In the upper part of a hearth chain for a cooking pot, one member bridges a longer stretch between two links.

- Upper neighbour: a link of 9 mm round bar, end curved to 18.5 mm inside radius.
- Lower neighbour: a link of 8 mm round bar, end curved to 23 mm inside radius.
- The two links lie in one plane. Their bearing points on this part are 100 to 125 mm apart.
- Both links are threaded through this part and welded shut afterwards, so it arrives finished. They must swing freely and never slip out.
- Pull: 200 N in use, 400 N in the test of every chain, without taking a set.
- Soot, smoke and heat. It should look like smith's work.
- Needed: 150 a year.

Two closed eyes and a straight piece between them can come from a single strap without a weld. I cut it by laser from 5 mm mild steel S235, curl both ends and tumble the edges.

Each eye is 20 mm inside, which lets a curved 9 mm bar swing. A 10 mm inside radius stretches the strap by 5 / 25 = 20 %, which this steel bears cold. The curl runs through 305° and leaves a gap of about 1.4 mm, so neither link can escape. The eyes are 90 mm apart, which puts the bearing points at 110 mm.

The strap is 12 mm wide at the eyes and 9 mm at the waist. The pull runs 12.5 mm off the strap's middle, so the waist governs: 400 x 12.5 / 37.5 + 400 / 45 = 142 MPa, against a yield of 235 MPa. The last 120° of each curl taper to 7.5 mm; no load runs there.

CAD program (CadQuery, mm):

```python
"""Eye bar."""

import cadquery as cq

STRAP = 5  # thickness
STRAP_END, STRAP_WAIST, STRAP_TIP, STRAP_FLARE = 12, 9, 7.5, 20
CURL_SPAN = 90  # from eye to eye
CURL_RADIUS, CURL_ANGLE = 2 * STRAP, 305  # inside of the eyes: the strap stretches 20 %, which it bears cold
CURL_TAPER = 120  # the last degrees of a curl narrow to the tip

root = CURL_SPAN / 2
bar = (
    cq.Workplane("XY")
    .moveTo(0, STRAP_WAIST / 2)
    .lineTo(root - STRAP_FLARE, STRAP_WAIST / 2)
    .tangentArcPoint((root, STRAP_END / 2), relative=False)
    .lineTo(root, 0)
    .lineTo(0, 0)
    .close()
    .extrude(STRAP)
    .mirror("XZ", union=True)
)

curl_z = STRAP + CURL_RADIUS
curl = (
    cq.Workplane("YZ", origin=(root, 0, 0))
    .moveTo(0, STRAP / 2)
    .rect(STRAP_END, STRAP)
    .revolve(CURL_ANGLE - CURL_TAPER, (0, curl_z), (-1, curl_z))
)

sections = []
for left in range(CURL_TAPER, -1, -10):
    section = (
        cq.Workplane("YZ", origin=(root, 0, 0))
        .moveTo(0, STRAP / 2)
        .rect(STRAP_TIP + (STRAP_END - STRAP_TIP) * left / CURL_TAPER, STRAP)
        .val()
    )
    sections.append(
        section.rotate(cq.Vector(root, 0, curl_z), cq.Vector(root, -1, curl_z), CURL_ANGLE - left)
    )
tip = cq.Workplane(obj=cq.Solid.makeLoft(sections))

result = bar.union(curl).union(tip).mirror("YZ", union=True)
```
